After a stator is wound, each slot still has an open mouth, and two coils of different phases face each other with peaks of 310 V between them. One part per slot should close the mouth and keep the coils apart, out to the end turns as well. It is pushed in from the end. Twelve per motor make 240,000 a year.

Radii are from the motor's axis; those of the lips and the coils are taken along the centre line of their tooth, to flat faces square to it, and that of the floor along the middle of the slot. The slot is lined with film whose inner faces lie 3.0 from the centre lines of the two teeth, which are 30 degrees apart. The film's lips end 5.0 from those lines, and their outer faces are at radius 24.05. The coils start at 24.65. Between them runs a lane 2 wide, down to the film's floor at 32.55. The stack is 56 long; the end insulators' cheeks rise 6.5 beyond it. The winding runs hot and is varnished afterwards.

The section never changes along the slot, so it is an extruded tee, cut to length. Glass-filled nylon, flame-retardant grade, is stiff enough to be pushed through 56 mm of slot and stands the heat of varnishing.

The flange is 0.5 thick in the space of 0.6 between the film's lips and the coils. If it filled that space, a profile 0.1 over size would jam on its way in. The flange reaches to 0.1 from the film at each side and so laps each lip by 1.9. A loose wire cannot find its way out to the mouth.

The web is 1 thick in a lane of 2, which leaves 0.5 on each side for coils that bulge a little. It ends at 32.25, because a web drawn right down to the film's floor at 32.55 would scrape the film on its way in if the profile came 0.1 over size. So the two phases have a solid wall between them over all but the last 0.3 of the slot's depth, and the 0.3 left at the floor is too narrow for the 0.6 wire to pass.

I make it 69 long. It then ends level with the insulators' cheeks and parts the end turns up to that height. Small radii at the root of the web keep it from tearing when pushed.

CAD program (OpenSCAD, mm):

```openscad
// Slot wedge. It reaches on between the end turns.

$fn = 96;

SHEET = 0.5;
SHEETS = 112;
TEETH = 12;
TOOTH_W = 5.5;
SLOT_FROM = 23.8;
SLOT_TO = 32.8;
SLOT_R = 0.8;
LINER_T = 0.25;
// its flange laps the liner's lips, for 2.6 of creepage at the slot's mouth
WEDGE_T = 0.5;
WEDGE_WEB = 1;
WEDGE_PLAY = 0.1;
WEDGE_FLOOR_PLAY = 0.3;  // under the web's tip, too narrow for a wire to pass
CHEEK_H = 6.5;
STACK = SHEETS * SHEET;
TOOTH_STEP = 360 / TEETH;
HALF_STEP = TOOTH_STEP / 2;

// A point of the slot on the +x axis, measured along and across the tooth on its -y side.
function off_tooth(along, across) = [
    along * cos(HALF_STEP) + across * sin(HALF_STEP),
    across * cos(HALF_STEP) - along * sin(HALF_STEP)
];

function both_sides(half) =
    concat(half, [for (i = [len(half) - 1 : -1 : 0]) [half[i].x, -half[i].y]]);

// The arc of radius r that rounds corner p, on the way from a to b.
function fillet(a, p, b, r) =
    let (
        u = (a - p) / norm(a - p),
        v = (b - p) / norm(b - p),
        half = acos(u * v) / 2,
        centre = p + (u + v) / norm(u + v) * r / sin(half),
        start = p + u * r / tan(half) - centre,
        from = atan2(start.y, start.x),
        turn = -sign(cross(u, v)) * (180 - 2 * half),
        steps = ceil($fn * abs(turn) / 360)
    )
    [for (i = [0 : steps]) centre + r * [cos(from + turn * i / steps), sin(from + turn * i / steps)]];

COIL_FROM = SLOT_FROM + LINER_T + WEDGE_T + WEDGE_PLAY;

// A tee, pushed in after winding: its flange shuts the slot's mouth, and its web parts the two phases in the needle's lane.
module wedge_section() {
    under = SLOT_FROM + LINER_T;
    edge = TOOTH_W / 2 + LINER_T + WEDGE_PLAY;
    web = WEDGE_WEB / 2;
    top = COIL_FROM - WEDGE_PLAY;
    tip = SLOT_TO - LINER_T - WEDGE_FLOOR_PLAY;

    middle = [under / cos(HALF_STEP), 0];
    lip = off_tooth(under, edge);
    shoulder = off_tooth(top, edge);
    root = [(top - web * sin(HALF_STEP)) / cos(HALF_STEP), -web];
    corner = [tip, -web];

    polygon(concat([middle], both_sides(concat(
        fillet(middle, lip, shoulder, SLOT_R - LINER_T - WEDGE_PLAY),
        [shoulder],
        fillet(shoulder, root, corner, 0.3),
        fillet(root, corner, [tip, web], 0.3)
    ))));
}

module wedge() {
    linear_extrude(STACK + 2 * CHEEK_H, center = true)
        wedge_section();
}

wedge();
```
